In a walking exoskeleton's joint drive, a carriage on a ball screw moves a crank through two flat links, one on each side. Design one link. The datum is the axis of the crank pin, a hardened 7.98 mm pin that must sit fast in the link. Parallel to it and 103 mm away is a 7.98 mm trunnion, on which the link swings by way of a bought PTFE-lined bush, 10 mm outside and 4 mm long. The neighbours leave 4.3 mm of room along the pins. At full flexion a round boss of 25 mm diameter stands beside the link, with its centre 36 mm along from the crank pin and 16.5 mm off the line of centres. The link takes up to 3.2 kN in push or pull, indoors, and 800 are needed a year.

The load is modest, but the boss is in the way. A straight bar 12 mm wide would cut 2 mm into it (16.5 - 6 - 12.5). I bow the bar 5 mm away from the boss, which leaves about 2.5 mm.

The bow costs bending. At mid length 3.2 kN gives 3,200 / 48 = 67 MPa direct and 3,200 x 5 / 96 = 167 MPa bending, 233 MPa together. 42CrMo4 carries that in 4 mm sheet, which also matches the bush and fits the 4.3 mm gap.

The outline is laser cut. Both holes are then finished in a jig, because their size and spacing matter more than a laser can hold: 7.94 mm to press on the pin and 10 mm for the bush. Eyes of 17 mm leave 3.5 mm round the bush, 114 MPa across it. Each hole has a chamfered mouth on both faces to start the press fit, 8.6 mm wide for the pin and 10.6 mm for the bush. Both links of a pair must bow away from the boss, so neither can be turned over. With mouths on one face only, one of them would meet the crank pin with a plain edge 0.04 mm smaller than the pin. Tumbling takes off the burrs, and the part is blackened.

The part in CadQuery (millimetres):

```python
"""Output link."""

import cadquery as cq

LINK = 103
LINK_BOW = 5
LINK_W = 12
LINK_T = 4
PIN_D = 8
BUSH_SEAT = 10
PIN_SEAT = 7.94

w = LINK_W / 2

link = (
    cq.Workplane("XY")
    .moveTo(w, 0)
    .threePointArc((w + LINK_BOW, LINK / 2), (w, LINK))
    .lineTo(-w, LINK)
    .threePointArc((LINK_BOW - w, LINK / 2), (-w, 0))
    .close()
    .extrude(LINK_T)
)
ends = cq.Workplane("XY").pushPoints([(0, 0), (0, LINK)]).circle(17 / 2).extrude(LINK_T)

part = (
    link.union(ends)
    .faces(">Z").workplane(origin=(0, 0, 0)).hole(PIN_SEAT)
    .faces(">Z").workplane(origin=(0, LINK, 0)).hole(BUSH_SEAT)
)

# from both faces, each with its mouth: the bow keeps a link from being turned over
part = part.edges(cq.selectors.RadiusNthSelector(1)).chamfer(0.6 / 2)
part = part.edges(cq.selectors.RadiusNthSelector(0)).chamfer((PIN_D + 0.6 - PIN_SEAT) / 2)

result = part
```
